Fingers on a heavy gripper are changed often and must come back to the same place. Around each M12 finger screw, the jaw has a 16 H7 seat going 6.5 mm down from its finger face, with thin walls that can't take a press fit, and the finger has a 16 H7 counterbore going 2 mm up from the same face; the part that lines them up has to let the screw through and share, with one other, a side force of 5.2 kN. 1,200 are needed each year.

A plain ring round the screw does this without taking any room from it. I turn it from 100Cr6 bar, harden it and grind the outside to 15.98. That slips into both H7 bores by hand, so the fit itself puts no load on the thin walls, and the bolted finger traps it.

It is 8 long: 6.5 in the jaw and 1.5 in the finger, so it stays 0.5 short of the counterbore's floor and the faces clamp properly. The 13 mm bore leaves 0.5 round the screw and a wall of 1.5. All edges have a 0.3 chamfer to lead in.

If screw friction is ignored, 2.6 kN acts on 16 x 1.2 mm in the finger, about 135 MPa. A steel finger takes that.

CAD program (CadQuery, mm):

```python
"""Locating sleeve."""

import cadquery as cq

SLEEVE_SEAT = 16
SLEEVE_BORE = 13
SLEEVE_PROUD = 1.5
SLEEVE_IN = 6.5
SLEEVE_PLAY = 0.02
SLEEVE_EDGE = 0.3
SLEEVE_D = SLEEVE_SEAT - SLEEVE_PLAY

result = (
    cq.Workplane("XY")
    .circle(SLEEVE_D / 2)
    .circle(SLEEVE_BORE / 2)
    .extrude(SLEEVE_IN + SLEEVE_PROUD)
    .edges("%CIRCLE")
    .chamfer(SLEEVE_EDGE)
)
```
